Two posts hold up the fixed rail of a circuit-board conveyor. Each also holds one end of a guide shaft and of a screw that moves the opposite rail.

Datum: x from the post's middle, y inward from the board's edge, z from the floor.
- Deck: top at z = 702, with M6 screws coming up at x = ±21, y = -25.5.
- Rail: its back lies at y = -15.5 and its underside at z = 840. It has M6 threads at (x, z) = (-15, 852) and (15, 875). The post must set its height.
- Guide shaft: 20 mm, along y at z = 735, must not slide.
- Screw: along y at z = 790, in a 6000 bearing (10 × 26 × 8) that goes in from the rail's side. It pushes toward -y with up to 660 N.
- Belt cover, on the far side: M4 at x = ±24, z = 790.
- 400 a year.

What matters is that shaft, screw and rail keep their distances, so one plate carries all three. I mill it from 20 mm 6061 plate, 60 wide and 183 tall, and bore both seats from the rail's face in the same set-up.

The bearing's seat is 8 deep, with a 22 mm hole behind it. The shoulder between them takes the screw's 660 N. At the foot that makes 660 × 88 = 58 N·m. Over the 10 mm from the screws to the post's edge, the two M6 share 5.8 kN, which their preload covers.

An 8 mm pin hole at z = 836 puts the top of a dowel at 840. The rail stands on it, so its height doesn't depend on the play in the two M6 clearance holes. A set screw from the side, through an M6 hole, holds the guide shaft. The foot's threads are 14 deep, because aluminium wants more than one diameter.

CAD program (CadQuery, mm):

```python
"""Upright."""

import cadquery as cq

TUBE = 100
MID_Z = 630
DECK_T = 20
DECK_SHIM = 2
DECK_TOP = MID_Z + TUBE / 2 + DECK_SHIM + DECK_T
RAIL_T = 12
RAIL_Z = 840
RAIL_FACE = -3.5
RAIL_BACK = RAIL_FACE - RAIL_T
WIDTH_SCREW_Z = 790
SHAFT_Z = 735
SHAFT_D = 20
UPRIGHT_W, UPRIGHT_T, UPRIGHT_TOP, UPRIGHT_FOOT_X, UPRIGHT_SCREWS = 60, 20, 885, 21, [(-15, 852), (15, 875)]
REST_PIN = 8  # the rail stands on one in each post, which sets its height
GUARD_SCREW_IN = 24
PITCH = {2.5: 0.45, 3: 0.5, 4: 0.7, 5: 0.8, 6: 1, 8: 1.25, 12: 1.75, 30: 3.5}
CLEAR = {2.5: 2.9, 3: 3.4, 4: 4.5, 5: 5.5, 6: 6.6, 8: 9}
WIDTH_BEARING = (10, 26, 8)
TIGHT = 0.01
BOTH = (-1, 1)


def tap(part, plane, spots, m, deep):
    """Blind tapped holes: the thread, and three pitches of core hole under it."""
    core = round(m - PITCH[m] + 0.01, 1)
    return (
        part.copyWorkplane(plane)
        .pushPoints(spots).circle(m / 2).cutBlind(deep)
        .pushPoints(spots).circle(core / 2).cutBlind(deep + 3 * PITCH[m])
    )


UPRIGHT_BACK = RAIL_BACK - UPRIGHT_T
UPRIGHT_MID = RAIL_BACK - UPRIGHT_T / 2


def make_upright():
    """Stands on the deck; takes the guide shaft and one bearing 6000 of a width screw."""
    front = cq.Workplane("XZ", origin=(0, RAIL_BACK, 0))
    side = cq.Workplane("YZ", origin=(UPRIGHT_W / 2, 0, 0))
    foot = cq.Workplane("XY", origin=(0, UPRIGHT_MID, DECK_TOP))
    back = cq.Workplane("ZX", origin=(0, UPRIGHT_BACK, 0))

    part = (
        front.center(0, (DECK_TOP + UPRIGHT_TOP) / 2)
        .rect(UPRIGHT_W, UPRIGHT_TOP - DECK_TOP)
        .extrude(UPRIGHT_T)
    )

    # bored seats with their lead-ins
    part = (
        part.copyWorkplane(front)
        .pushPoints([(0, SHAFT_Z)]).circle(SHAFT_D / 2).cutBlind(UPRIGHT_T)
        .pushPoints([(0, WIDTH_SCREW_Z)]).circle((WIDTH_BEARING[1] - TIGHT) / 2).cutBlind(WIDTH_BEARING[2])
        .faces(">Y").edges("%CIRCLE").chamfer(0.5)
    )

    part = (
        part.copyWorkplane(front)
        .pushPoints([(0, WIDTH_SCREW_Z)]).circle(22 / 2).cutBlind(UPRIGHT_T)
        .pushPoints(UPRIGHT_SCREWS).circle(CLEAR[6] / 2).cutBlind(UPRIGHT_T)
        .pushPoints([(0, RAIL_Z - REST_PIN / 2)]).circle(REST_PIN / 2).cutBlind(UPRIGHT_T)
    )
    part = (
        part.copyWorkplane(side)
        .pushPoints([(UPRIGHT_MID, SHAFT_Z)]).circle(6 / 2).cutBlind(-UPRIGHT_W / 2)
    )
    part = tap(part, foot, [(s * UPRIGHT_FOOT_X, 0) for s in BOTH], 6, 14)
    return tap(part, back, [(WIDTH_SCREW_Z, s * GUARD_SCREW_IN) for s in BOTH], 4, 8)


result = make_upright()
```
